Small electronic modules in a drone need a soft mount that also holds them. One size should do for all: ten in each craft, 5,000 a year.

- Flight controller: 46 × 30 mm, 27 g, on four mounts.
- Power module, 24 × 16 mm and 12 g, and radio receiver, 26 × 16 mm and 8 g: two mounts each, 12 mm apart. They stand on a strip of circuit board 13.5 mm wide, between slots.
- A signal socket with a 12 × 10 mm base: one mount.
- A compass, 18 × 11 mm and 3 g: one mount, on the slightly curved edge of a leg, 10 mm wide.
- The modules must stand 2 to 4 mm off their seats.
- The rotors shake the frame at 107 to 158 Hz. A landing at 6.5 g loads each mount with less than 0.5 N.

The load is tiny, so adhesive alone can carry it: 0.5 N on 100 mm² is 0.005 MPa. Double-sided foam tape holds the module and follows the curve of the leg, all without screws or holes in the cases. It softens the shaking only if the foam is soft enough: the flight controller on its four pads needs a natural frequency below 107 / √2 = 76 Hz, or the tape passes the vibration on and can even amplify it. For 27 g that allows (2π × 76)² × 0.027 = 6,200 N/m, about 1.5 N/mm for each pad. On 100 mm² and 3 mm of thickness, the foam's modulus may then be 1.5 × 3 / 100 = 0.045 MPa at most. Common polyethylene foam tape is several times stiffer, so the tape must be a very soft open-cell polyurethane one. At 0.045 MPa itself, all of the shaking at 107 Hz would still come through, so the foam is to have half that modulus, about 0.022 MPa: the natural frequency is then 76 / √2 = 54 Hz, and by calculation about 1 / ((107 / 54)² − 1), a third, comes through. How much of the rotors' vibration it keeps from the flight controller has to be measured.

The narrowest seats, the leg's edge and the socket's base, are 10 mm wide, so the pad is 10 mm square. Two pads at 12 mm centres then still have 2 mm between them, and the board's 13.5 mm strip holds them with room to spare.

Tape 3 mm thick keeps the modules off their seats. The pads are die-cut, with corners of 1.5 mm radius that are less likely to peel.

The model, in build123d:

```python
"""Foam pad."""

from build123d import *

FOAM_PAD, FOAM_PAD_R = (10, 10, 3), 1.5


def case(length, width, height, corner=2.0, edge=0.8):
    with BuildPart() as part:
        with BuildSketch():
            RectangleRounded(length, width, corner)
        extrude(amount=height)
        if edge:
            fillet(part.edges().group_by(Axis.Z)[-1], edge)
    return part.part


result = case(*FOAM_PAD, corner=FOAM_PAD_R, edge=0)
```
